This piece carries the 3 kg servo motor that turns a robot's arm on its fixed base by a belt, lets the belt be tightened, and leads the motor's heat into the base. With the shaft as datum, z up from the flange face and y away from the driven pulley, the motor hangs below with an 80 mm frame, a 70 mm pilot and M6 screws from below on a 90 mm circle at 45°, while two lugs on the base's walls have faces at y = 20 mm, M6 threads at x = ±49 and z = -8 and -29, and a 2 mm shim on each. The belt pulls with up to 350 N toward -y at z = 26, its pulley begins at z = 19, everything enters through an opening 114 mm wide, and 400 are made a year.

The motor has to hang from a plate and slide along y, so the piece is a plate with a cheek under each side. The fixing screws run along y through the cheeks, which slide on them. An M5 jack screw in each cheek presses on the lug and draws the motor back until the belt is tight; then the cheek is clamped on its shim.

The plate is 112 mm wide, which leaves 1 mm each side in the opening, and 12 mm thick, which stays under the pulley. The cheeks are 14 mm wide and clear the motor by 2 mm. They are 20 mm thick: at the upper screw hole, 350 N at 34 mm, shared by two, gives about 12 MPa.

Aluminium 6061 conducts heat well. Plate and cheeks are milled from one piece of flat bar, so no joint interrupts the heat's way.

The model, in CadQuery:

```python
"""J1 motor bracket. z = 0 lies on the motor's flange. A jack screw in each cheek draws the motor back until the belt is tight; then the cheek is screwed down on its shim.
Plate, cheeks and shims lead the motor's heat into the walls of the base."""

import cadquery as cq

LEAD = 0.5  # lead-in of every seat and spigot
CLEARANCE = {3: 3.4, 4: 4.5, 5: 5.5, 6: 6.6, 8: 9}
MOTOR_PILOT, MOTOR_CIRCLE, MOTOR_SCREW = 70, 90, 6
J1_MOTOR_Z = 135
J1_BRACKET_T, J1_BRACKET_SIZE, J1_CHEEK = 12, (112, 84), (14, 20, 35)  # the motor's plate, and the cheek under each of its sides: width, thickness, height
J1_BRACKET_SCREW, J1_JACK_SCREW = 6, 5

width, depth = J1_BRACKET_SIZE
wide, thick, height = J1_CHEEK
cheek_x = (width - wide) / 2
front = depth / 2 - thick
screws = [(x, z - J1_MOTOR_Z) for x in (-cheek_x, cheek_x) for z in (106, 127)]
jacks = [(x, 116.5 - J1_MOTOR_Z) for x in (-cheek_x, cheek_x)]

cheeks = (
    cq.Workplane("XY")
    .pushPoints([(-cheek_x, (depth - thick) / 2), (cheek_x, (depth - thick) / 2)])
    .rect(wide, thick)
    .extrude(-height)
)

bracket = (
    cq.Workplane("XY")
    .box(width, depth, J1_BRACKET_T, centered=(True, True, False))
    .union(cheeks)
    .edges("|Z and (<X or >X) and (<Y or >Y)")
    .fillet(3)
)

# Motor pilot
bracket = (
    bracket.copyWorkplane(cq.Workplane("XY", origin=(0, 0, J1_BRACKET_T)))
    .hole(MOTOR_PILOT)
    .edges(cq.selectors.NearestToPointSelector((0, 0, 0)))
    .chamfer(LEAD)
)

# Motor threads
bracket = (
    bracket.copyWorkplane(cq.Workplane("XY", origin=(0, 0, J1_BRACKET_T)))
    .polarArray(MOTOR_CIRCLE / 2, 45, 360, 4)
    .hole(MOTOR_SCREW)
)

# Screw holes and jack threads
result = (
    bracket.copyWorkplane(cq.Workplane("XZ", origin=(0, front, 0)))
    .pushPoints(screws)
    .hole(CLEARANCE[J1_BRACKET_SCREW])
    .copyWorkplane(cq.Workplane("XZ", origin=(0, front, 0)))
    .pushPoints(jacks)
    .hole(J1_JACK_SCREW)
)
```
